This box encloses a terminal's circuit board inside a metal case. Origin: middle of the case's inner back; Y up, Z toward the operator.
- Case: flat at Z 0, 205 x 127 inside, back edges R11.2; rivet tails reach up to Y -59.7.
- Four 6-32 screws from behind at (±81.25, ±32.25), reaching Z 6.5, at 1 N m, clamp the case against metal.
- Board: 150 x 100 about (0, -3), underside at Z 9.5. 4-40 screws with 7 mm washers hold it from behind at (±69, ±40).
- Front plate at Z 22.3 with a 3 mm foam band, centre line 186 x 106 about (0, -3), to be squeezed 30%.
- Socket body 30.8 x 12.5 at (30, -36.5), Z 4.8 to 9.5; plug hood 35 x 15.
- Hexagon earth stud, 7.9 across flats, at (0, -47); must not turn.
- 10 N key pushes, 50 °C, V-0. 2,000 a year.

So many seats in one piece, at 2,000 a year, justify a mould. V-0 ABS meets the fire rating and stands 50 °C. The walls are 2 mm with 1.5 degrees of draft, and every feature pulls along Z, so the tool needs no slides.

The rim ends at Z 20.2, which leaves 2.1 mm for the 3 mm foam. Four towers, 10.8 mm wide, carry the board. They are cored from behind to 7.6 mm, which keeps the plastic even and takes washer and screw head under a 2 mm web.

Four bosses take heat-set brass inserts. Shallow 8.4 mm recesses bring the inserts' flanges flush with the back, so the case is clamped on brass and the plastic does not creep under the screws.

A well 4.8 mm deep, 42.5 x 15.5 mm at its rounded floor and wider above it, admits the plug's hood. A collar with 0.2 mm play surrounds the socket's body. A hexagon collar, 8.3 mm across flats, stops the earth stud turning.

CAD program (CadQuery, mm):

```python
"""Housing."""

import math

import cadquery as cq

SHEET = 1.5
EARTH_AT = (0, -47)  # 6-32 UNC stud for the pump's earth strap
SCREW_PITCH = (162.5, 64.5)
SCREWS = [(i * SCREW_PITCH[0] / 2, j * SCREW_PITCH[1] / 2) for i in (-1, 1) for j in (-1, 1)]
MIDDLE = (0, -3)
BOARD_T = 1.6
BOARD_HOLE = 3.2
BOARD_SEAT = 9.5
STANDOFF_L = 12.7
BOARD_Z = SHEET + BOARD_SEAT + BOARD_T
BACKER_TOP = BOARD_Z + STANDOFF_L
STUD_AF = 7.9
WELL, WELL_AT, WELL_DEPTH, WELL_DRAFT, WELL_R, WELL_BLEND = (44, 17), (33, -36.5), 4.8, 5, 1.5, 0.8
SOCKET_CUTOUT = (32, 13.5)
HOUSING, HOUSING_R, WALL, DRAFT, BOSS_DRAFT = (187, 107), 7, 2, 1.5, 0.75
GASKET_GAP = 2.1
HOUSING_D = BACKER_TOP - 2 * SHEET - GASKET_GAP
TOWERS, TOWER_D, TOWER_BORE = [(i * 69, j * 40) for i in (-1, 1) for j in (-1, 1)], 10.8, 7.6
INSERT_D = 5
INSERT_FLANGE = (8, 0.8)
BOSS_D = 10
BOSS_H = 10.5
COLLAR_T, COLLAR_PLAY, STUD_COLLAR_H = 1.4, 0.2, 8
SOCKET_AT = (30, -36.5)
FLANGE = (30.8, 12.5, 0.8)
FLANGE_R = 1
SOCKET_SEAT = BOARD_SEAT - WELL_DEPTH


def widening(height, draft):
    """How far a drafted side moves out over a height."""
    return abs(height) * math.tan(math.radians(draft))


def rounded(length, width, r):
    """A rectangle with rounded corners."""
    return cq.Sketch().rect(length, width).vertices().fillet(r)


def drafted_block(length, width, r, at, z, height, draft):
    """A rounded block that starts at z and widens along its height."""
    grow = widening(height, draft)
    end = rounded(length + 2 * grow, width + 2 * grow, r + grow)
    return (
        cq.Workplane("XY", origin=(*at, z))
        .placeSketch(rounded(length, width, r), end.moved(cq.Location(cq.Vector(0, 0, height))))
        .loft()
    )


def drafted_hexagon(flats, at, z, height):
    """A hexagon, sized across its flats, that starts at z and widens along its height."""
    corners = 1 / math.cos(math.radians(30))
    return (
        cq.Workplane("XY", origin=(*at, z))
        .polygon(6, flats * corners)
        .workplane(offset=height)
        .polygon(6, (flats + 2 * widening(height, BOSS_DRAFT)) * corners)
        .loft()
    )


def drafted_posts(d, places, z, height):
    """Round posts that start at z and widen along their height."""
    post = cq.Solid.makeCone(
        d / 2, d / 2 + widening(height, BOSS_DRAFT), abs(height), dir=cq.Vector(0, 0, height)
    )
    return cq.Workplane("XY", origin=(0, 0, z)).pushPoints(places).eachpoint(lambda at: post.moved(at))


def tub(inset):
    """The solid form of the housing with the socket's well, inset from its outside."""
    form = drafted_block(
        HOUSING[0] - 2 * inset, HOUSING[1] - 2 * inset, HOUSING_R - inset,
        MIDDLE, inset, HOUSING_D - inset, DRAFT,
    )
    form = form.faces("<Z").edges().fillet(2 * WALL - inset)
    well = drafted_block(
        WELL[0] + 2 * inset, WELL[1] + 2 * inset, WELL_R + inset,
        WELL_AT, WELL_DEPTH + inset, -WELL_DEPTH, WELL_DRAFT,
    )
    x, y = WELL_AT
    around_well = cq.selectors.BoxSelector(
        (x - WELL[0] / 2 - 4, y - WELL[1] / 2 - 4, -1),
        (x + WELL[0] / 2 + 4, y + WELL[1] / 2 + 4, WELL_DEPTH + inset + 1),
    )
    # The well's rims at the back and at its floor, without its upright corners
    return (
        form.cut(well)
        .edges(around_well)
        .filter(lambda e: e.BoundingBox().zlen < 1)
        .fillet(WELL_BLEND)
    )


def housing_pockets():
    """What is cored from the housing's back: the towers' bores, the inserts' seats and the room round the socket's flange."""
    bores = drafted_posts(TOWER_BORE, TOWERS, BOARD_SEAT - WALL, WALL - BOARD_SEAT)
    inserts = cq.Workplane("XY").pushPoints(SCREWS).circle(INSERT_D / 2).extrude(BOSS_H - WALL)
    flanges = (
        cq.Workplane("XY")
        .pushPoints(SCREWS)
        .circle(INSERT_FLANGE[0] / 2 + COLLAR_PLAY)
        .extrude(INSERT_FLANGE[1])
    )
    socket = (
        cq.Workplane("XY", origin=(*SOCKET_AT, WELL_DEPTH))
        .placeSketch(rounded(*SOCKET_CUTOUT, WELL_R))
        .extrude(WALL / 2)
    )
    return bores.union(inserts).union(flanges).union(socket)


housing = tub(0).cut(tub(WALL))
for places, d, height in ((TOWERS, TOWER_D, BOARD_SEAT), (SCREWS, BOSS_D, BOSS_H)):
    housing = housing.union(drafted_posts(d, places, height, WALL - height))
housing = (
    housing.edges("%CIRCLE")
    .filter(lambda e: abs(e.Center().z - WALL) < 0.01 and e.IsClosed())
    .fillet(WALL / 4)
)

# A hexagon collar keeps the earth stud from turning
housing = housing.union(
    drafted_hexagon(
        STUD_AF + 2 * (COLLAR_PLAY + COLLAR_T), EARTH_AT, STUD_COLLAR_H, WALL - STUD_COLLAR_H
    )
)
housing = housing.cut(drafted_hexagon(STUD_AF + 2 * COLLAR_PLAY, EARTH_AT, 0, STUD_COLLAR_H))

# A collar round the socket's body reaches up to the board
housing = housing.union(
    drafted_block(
        FLANGE[0] + 2 * (COLLAR_PLAY + COLLAR_T), FLANGE[1] + 2 * (COLLAR_PLAY + COLLAR_T), FLANGE_R + COLLAR_T,
        SOCKET_AT, BOARD_SEAT, WALL - SOCKET_SEAT, BOSS_DRAFT,
    )
)
housing = housing.cut(housing_pockets())
housing = housing.cut(
    drafted_block(
        FLANGE[0] + 2 * COLLAR_PLAY, FLANGE[1] + 2 * COLLAR_PLAY, FLANGE_R,
        SOCKET_AT, WELL_DEPTH, SOCKET_SEAT, BOSS_DRAFT,
    )
)
housing = housing.cut(drafted_posts(BOARD_HOLE + COLLAR_PLAY, TOWERS, WELL_DEPTH, SOCKET_SEAT))

result = housing
```
